Job: close the top of the robot's elbow housing over a motor and its belt. The cap comes off for service. 300 a year, indoors.

Datum is the elbow axis: x to the rear, z up, y across from the middle. The housing is 96 wide, and its upper edge is at z = 53, left as cast. In front it has a wall up to z = 110. At both sides the wall's rear edge leans forward by 3.5°, from x = -81 at the bottom to -84 near the top, and is upright above that. A 9 mm radius joins it to the housing's upper edge. The cap should look like one body with it.

The motor is 40 square on an axis at z = 79, from x = -68 to 33.4. Its rear end is round, 35 across, with a 3 mm radius on the edge. The motor can be shifted 1.5 mm up or down to tension the belt. Its mounting plate reaches z = 101. Lugs with M3 threads face outward at y = ±45.3, at (x, z) = (-69, 59) and (22, 59). The upper arm's prongs pass at y = ±50.

The cap carries nothing, so it is an ABS moulding, 2.5 mm thick and painted.

Its sides stand at y = ±48, flush with the housing and 2 mm inside the prongs. Their inner faces are then at 45.5, just outside the lugs, so the screws pull the wall only 0.2 mm. Four M3 button heads go in from the sides through 3.4 mm holes, and the cap lifts straight off.

The top is at z = 110, level with the front wall. At the rear a 36 mm radius rounds the corner and still clears the motor's round end, by 1.4 mm as drawn and by 0.4 mm with the motor at its highest. The other edges have 7 mm. The sides have 0.55° of draft, enough to leave the mould upward. The screw holes lie across that direction, so they are drilled afterwards.

Bottom and front are open. The edge keeps 1 mm from the cast housing along the bottom and up the sides to z = 103. Above that the wall is upright and the cap's edge leans on, so the gap narrows to 0.6 mm at the top. At the front it follows the wall's 3.5° lean, which also gives the two mould halves a slope to shut on instead of sliding past each other.

The model, in build123d:

```python
"""Elbow cap."""

import math
from typing import NamedTuple
from build123d import *

LEAD_IN = 0.5
COVER_WALL = 2.5
CAST_GAP = 1
ELBOW_HALF = 48
ELBOW_R = 49
ELBOW_FRONT = -90
ELBOW_REAR = 45
ELBOW_SEAM = 53
NOSE_X = -100
NOSE_BACK = -84
CAP_TOP = 110
CAP_CORNER = 36
CAP_EDGE = 7
CAP_DRAFT = 0.55
CAP_TOE = 8
SEAM_LEAN = 3.5  # degrees by which the seam leans forward behind the housing's front wall; the halves of the cap's mould shut on that slope
ELBOW_CAP_SCREWS = [(-69, 59), (22, 59)]
PITCH = {3: 0.5, 4: 0.7, 5: 0.8, 6: 1, 8: 1.25, 10: 1.5}
CLEAR = {3: 3.4, 4: 4.5, 5: 5.5, 6: 6.6, 8: 9}
WAYS = {"+X": (1, 0, 0), "-X": (-1, 0, 0), "+Y": (0, 1, 0), "-Y": (0, -1, 0), "+Z": (0, 0, 1), "-Z": (0, 0, -1)}


def plane(axis, level):
    """The sketch plane across an axis: its coordinates are (y, z), (x, z) or (x, y)."""
    return {"X": Plane.YZ.offset(level), "Y": Plane.XZ.offset(-level), "Z": Plane.XY.offset(level)}[axis]


def point(axis, level, at):
    return plane(axis, level).from_local_coords(at)


def facing(side, at, toward=None):
    """A place whose z looks toward that side."""
    return Plane(at, x_dir=WAYS[toward or ("+Y" if side[1] == "X" else "+X")], z_dir=WAYS[side]).location


def rounded(*points):
    """A polygon of (u, v) or (u, v, corner radius)."""
    with BuildSketch() as outline:
        Polygon(*[p[:2] for p in points], align=None)
        for p in points:
            if len(p) > 2:
                fillet(outline.vertices().sort_by_distance((*p[:2], 0))[0], p[2])
    return outline.sketch


def oblong(u0, u1, v0, v1, radius=0):
    return rounded(*[(u, v, radius) if radius else (u, v) for u, v in ((u0, v0), (u1, v0), (u1, v1), (u0, v1))])


def pad(outline, axis, start, end, taper=0, mode=Mode.ADD):
    """Extrudes an outline along an axis of the part in hand; with a taper it narrows from the start."""
    way = Vector(WAYS["+" + axis]) * (1 if end > start else -1)
    faces = [face if face.normal_at().dot(way) > 0 else -face for face in (plane(axis, start) * outline).faces()]
    return extrude(faces, abs(end - start), taper=taper, mode=mode)


def turned(profile, axis=Axis.Z, mode=Mode.ADD):
    """Revolves a profile of (r, z)."""
    return revolve((Plane.XZ * rounded(*profile)).faces(), axis, mode=mode)


class Holes(NamedTuple):
    """Like holes that are cut from one side, their mouths at a level. kind: drill, tap, ream, pocket (flat floor) or seat (bored H7, with a lead-in)."""
    side: str
    level: float
    points: list
    d: float
    depth: float
    kind: str = "drill"
    fine: float = 0

    def pitch(self):
        return self.fine or PITCH[self.d]

    def places(self, lift=0):
        return [facing(self.side, point(self.side[1], self.level, at)) * Pos(0, 0, lift) for at in self.points]

    def drilled(self):
        """Diameter and full depth of the drill."""
        if self.kind == "tap":
            return round(round((self.d - self.pitch()) * 10 + 0.01) / 10, 1), self.depth + 2.5 * self.pitch()
        return (round(self.d - 0.2, 1), self.depth + 1) if self.kind == "ream" else (self.d, self.depth)

    def profile(self):
        r, (drill, deep) = self.d / 2, self.drilled()
        mouth = [(0, 0), (r + LEAD_IN, 0), (r, -LEAD_IN)] if self.kind == "seat" else [(0, 0), (r, 0)]
        pilot = [(drill / 2, -self.depth), (drill / 2, -deep)] if drill < self.d else []
        tip = 0 if self.kind in ("pocket", "seat") else drill / 2 / math.tan(math.radians(70))
        return [*mouth, (r, -self.depth), *pilot, (0, -deep - tip)]


class Pocket(NamedTuple):
    """An outline that is milled from one side, from a level down."""
    side: str
    level: float
    outline: object
    depth: float


def cut(features):
    """Takes holes and pockets out of the part in hand."""
    for feature in features.values():
        if isinstance(feature, Pocket):
            floor = feature.level - feature.depth * sum(WAYS[feature.side])
            pad(feature.outline, feature.side[1], feature.level, floor, mode=Mode.SUBTRACT)
        else:
            with BuildPart() as tool:
                turned(feature.profile())
            add([place * tool.part for place in feature.places()], mode=Mode.SUBTRACT)


def behind_seam(gap=0):
    """From the side, what lies above and behind the housing's edge, or a gap further in."""
    lean, top = math.radians(SEAM_LEAN), CAP_TOP + 1
    front = [(NOSE_BACK + gap / math.cos(lean) + (CAP_TOP - CAP_EDGE - z) * math.tan(lean), z) for z in (top, ELBOW_SEAM + gap)]
    return rounded(front[0], (*front[1], CAP_TOE + CAST_GAP - gap), (1, ELBOW_SEAM + gap), (1, top))


def elbow_cap_skin(wall=0):
    foot, half = ELBOW_SEAM + CAST_GAP, ELBOW_HALF - wall
    lean = (CAP_TOP - wall - foot) * math.tan(math.radians(CAP_DRAFT))
    with BuildPart() as skin:
        pad(rounded((ELBOW_FRONT, foot), (ELBOW_REAR - wall, foot), (ELBOW_REAR - wall - lean, CAP_TOP - wall, CAP_CORNER - wall), (NOSE_BACK, CAP_TOP - wall)),
            "Y", -half, half)
        pad(oblong(2 * ELBOW_FRONT, 2 * ELBOW_REAR, -half, half), "Z", foot, CAP_TOP + 1, CAP_DRAFT, Mode.INTERSECT)
        fillet(skin.edges().filter_by(lambda e: e.center().Z > foot + 1 and abs(e.center().Y) > 1 and e.center().X > NOSE_BACK), CAP_EDGE - wall)
    return skin.part


CAP_CUTS = {side: Holes(side, ELBOW_HALF * sum(WAYS[side]), ELBOW_CAP_SCREWS, CLEAR[3], COVER_WALL + 0.3) for side in ("-Y", "+Y")}


def before_cap():
    """From the side, what lies ahead of the cap's open front."""
    return oblong(NOSE_X, 0, ELBOW_SEAM + CAST_GAP, CAP_TOP + 1) - behind_seam(CAST_GAP)


def moulded_elbow_cap():
    with BuildPart() as cap:
        add(elbow_cap_skin())
        add(elbow_cap_skin(COVER_WALL), mode=Mode.SUBTRACT)
        pad(before_cap(), "Y", -ELBOW_R, ELBOW_R, mode=Mode.SUBTRACT)
    return cap.part


with BuildPart() as cap:
    add(moulded_elbow_cap())
    cut(CAP_CUTS)

result = cap.part
```
